Each end of a cable drum needs a side wall that also takes the drum's lock; 120 a year, one pattern for both ends. From the drum's axis: a hub with a 34 mm pilot and four M5 screws at radius 23.5; four M5 screws into tie rods at 52.9, at the same angles; a core tube of 120 mm outside and 3 mm wall, with four end tabs 20 wide and 3.5 high, midway between those screws. The coil reaches radius 76.5 and warms in use. Its inner end must come out through the wall to a clamp (one M3 screw at radius 71) and a terminal (two, 22 apart). An 8 mm bolt at radius 86 stops 1 mm short of the coil's side, bevelled over its last 1 mm, and must hold 45 N m. A 195 mm disc can turn freely.

All these features are holes in a flat disc, so I laser-cut it from 4 mm 5052 and tap only the three M3 holes. At 190 mm across, it stands 18.5 mm above the coil.

The lock needs many chances to engage. Twelve curved slots, 9 mm wide and about 34 long, leave webs of 10.5 mm. The lock's 45 N m is 523 N at radius 86. The bolt bears at full diameter over 2 mm of the thickness, so the pressure is 523 / (8 x 2) = 33 MPa, moderate for this alloy.

The core's tabs stand in slots with 0.2 mm of play and carry the torque between core and wall, so the tie rods' screws needn't; the hub's four screws still pass it on to the hub. At 4 mm the wall is thicker than the tabs are high, and nothing stands out.

Four 20 mm holes let air into the core. A curved slot just outside the core lets the first turn run out at a slant, without a sharp bend. The laser leaves square edges, sharp enough to cut the cable's sheath, so this slot's are rounded to 0.5 mm on both faces after cutting. That takes 0.5 mm from the seat of the core's 3 mm wall along the slot, and 2.5 mm still bears.

The part in CadQuery (millimetres):

```python
"""Drum flange."""

import math
import cadquery as cq

CORE_D = 120
CORE_WALL = 3
FLANGE_D = 190
FLANGE_T = 4
DOG_W = 20
DOG_PLAY = 0.2
DOG_SLOT = 4.5
TIE_D = 8
DRUM_VENT_R = 42
ENTRY_W = 5
ENTRY_ARC = (138, 24)
ENTRY_ROUND = 0.5  # on the entry slot's edges, on both faces
TAIL_R = 71
CLAMP_ANGLE = 108
JUNCTION_ANGLE = 68
JUNCTION_PITCH = 22
TIE_R = CORE_D / 2 - CORE_WALL - TIE_D / 2 - 0.1
HUB_PILOT = 34
HUB_SCREW_R = 23.5
LOCK_R = 86
LOCK_SLOTS = 12
LOCK_ARC = 17
LOCK_D = 8
CLEAR = {3: 3.4, 4: 4.5, 5: 5.5, 6: 6.6}


def sin(angle):
    return math.sin(math.radians(angle))


def cos(angle):
    return math.cos(math.radians(angle))


def polar(r, angle):
    return (r * cos(angle), r * sin(angle))


def ring(r, count, start=0):
    return [polar(r, start + 360 * k / count) for k in range(count)]


def arc_slot(r, start, arc, width):
    inner, outer = r - width / 2, r + width / 2
    middle, end = start + arc / 2, start + arc
    return (
        cq.Workplane("XY")
        .moveTo(*polar(outer, start))
        .threePointArc(polar(outer, middle), polar(outer, end))
        .tangentArcPoint(polar(inner, end), relative=False)
        .threePointArc(polar(inner, middle), polar(inner, start))
        .tangentArcPoint(polar(outer, start), relative=False)
        .close()
        .extrude(FLANGE_T)
    )


TAIL_SCREWS = [polar(TAIL_R, CLAMP_ANGLE)] + [
    (
        TAIL_R * cos(JUNCTION_ANGLE) - s * JUNCTION_PITCH / 2 * sin(JUNCTION_ANGLE),
        TAIL_R * sin(JUNCTION_ANGLE) + s * JUNCTION_PITCH / 2 * cos(JUNCTION_ANGLE),
    )
    for s in (-1, 1)
]

flange = (
    cq.Workplane("XY")
    .circle(FLANGE_D / 2)
    .circle((HUB_PILOT + 0.3) / 2)
    .extrude(FLANGE_T)
    .pushPoints(ring(HUB_SCREW_R, 4, 45) + ring(TIE_R, 4, 45))
    .circle(CLEAR[5] / 2)
    .cutBlind(FLANGE_T)
    .pushPoints(ring(DRUM_VENT_R, 4))
    .circle(20 / 2)  # cooling air for the wound cable
    .cutBlind(FLANGE_T)
    .pushPoints(TAIL_SCREWS)
    .circle(3 / 2)
    .cutBlind(FLANGE_T)
    .polarArray((CORE_D + DOG_PLAY - DOG_SLOT) / 2, 0, 360, 4)
    .rect(DOG_SLOT, DOG_W + DOG_PLAY)
    .cutBlind(FLANGE_T)
)
for k in range(LOCK_SLOTS):
    flange = flange.cut(arc_slot(LOCK_R, 360 * k / LOCK_SLOTS - LOCK_ARC / 2, LOCK_ARC, LOCK_D + 1))
flange = flange.cut(arc_slot((CORE_D + ENTRY_W) / 2, *ENTRY_ARC, ENTRY_W))  # the first turn runs in here at a slant

entry_radii = (ENTRY_W / 2, CORE_D / 2, CORE_D / 2 + ENTRY_W)  # the slot's ends and its two long sides
result = (
    flange.edges("%CIRCLE")
    .filter(lambda e: round(e.radius(), 2) in entry_radii)
    .fillet(ENTRY_ROUND)  # spares the cable's sheath
)
```
